We need the plate that closes a dial indicator's movement and carries the pointer shaft's upper bearing. Take the shaft's axis and the plate's underside as datum.

It drops into a 26 mm round recess in the aluminium case and rests on its floor. M2 tapped holes wait at (-9, 4.5) and (9, 4.5). The bearing is a ring jewel, 2.5 mm across and 1 mm thick, on the axis with its lower face at height 0; the 0.79 mm pivot goes on upward through it. A stop post hangs below at (0, 6.5), on a 2.02 mm peg 1.4 mm long. A hairspring stud stands on top at (0, -8), on an equal peg. The hairspring can sag to 2.2 mm above the underside.

If someone rams the plunger, the post pushes the plate upward with 100 N. Yearly need: 4,000.

The jewel has to sit true to the case, so the rim and the jewel's seat are cut concentric. The plate is turned from brass C360, which reams cleanly, and is 25.97 mm across for 0.03 mm of play in the recess.

It is 1.5 mm thick. That holds the 1.4 mm pegs and leaves 0.7 mm under the sagging hairspring. With 100 N midway between screws 18 mm apart, the moment is 100 × 18 / 4 = 450 N mm. If only the 9.7 mm of section between jewel and rim carries it, the stress is 450 / (9.7 × 1.5² / 6) = 124 MPa, well within half-hard brass.

The jewel's seat is 2.48 mm, a 0.02 mm press fit, cut 1 mm deep from below. A 2 mm hole goes on through and leaves a ledge above the jewel. The two peg holes are reamed to 2 mm. The screw holes are 2.4 mm, so the rim does the locating. The lower rim is chamfered to enter the recess.

The part in CadQuery (millimetres):

```python
"""Top plate."""

import cadquery as cq

EDGE, CHAMFER = 0.2, 0.3  # broken edges and lead-ins
TIGHT = 0.02  # interference of the jewel's press fit, off its seat
PLAY = 0.03  # clearance of a register, off the shaft
RECESS_D = 26
OFFSET = 6.5  # plunger above the dial's axis
SCREW_HOLE = 2.4
SCREWS = [(-9, 4.5), (9, 4.5)]  # beside the stop post, whose load they take
JEWEL_D = 2.5
JEWEL_T = 1
JEWEL_SEAT, JEWEL_DRILL = JEWEL_D - TIGHT, 2  # seats cut with a jewelling reamer
PLATE_D, PLATE_T = RECESS_D - PLAY, 1.5
PEG_D = 2
STUD_OFFSET = 8

plate = (
    cq.Workplane("XY")
    .circle(PLATE_D / 2)
    .extrude(PLATE_T)
    .faces("<Z")
    .workplane()
    .cboreHole(JEWEL_DRILL, JEWEL_SEAT, JEWEL_T)
)
plate = plate.faces("<Z").edges(cq.selectors.RadiusNthSelector(-1)).chamfer(CHAMFER)
plate = plate.faces("<Z").edges(cq.selectors.RadiusNthSelector(0)).chamfer(EDGE / 2)
plate = (
    plate.faces(">Z")
    .workplane(origin=(0, 0, 0))
    .pushPoints([(0, OFFSET), (0, -STUD_OFFSET)])
    .hole(PEG_D)
)
plate = (
    plate.faces(">Z")
    .workplane(origin=(0, 0, 0))
    .pushPoints(SCREWS)
    .hole(SCREW_HOLE)
)

result = plate
```
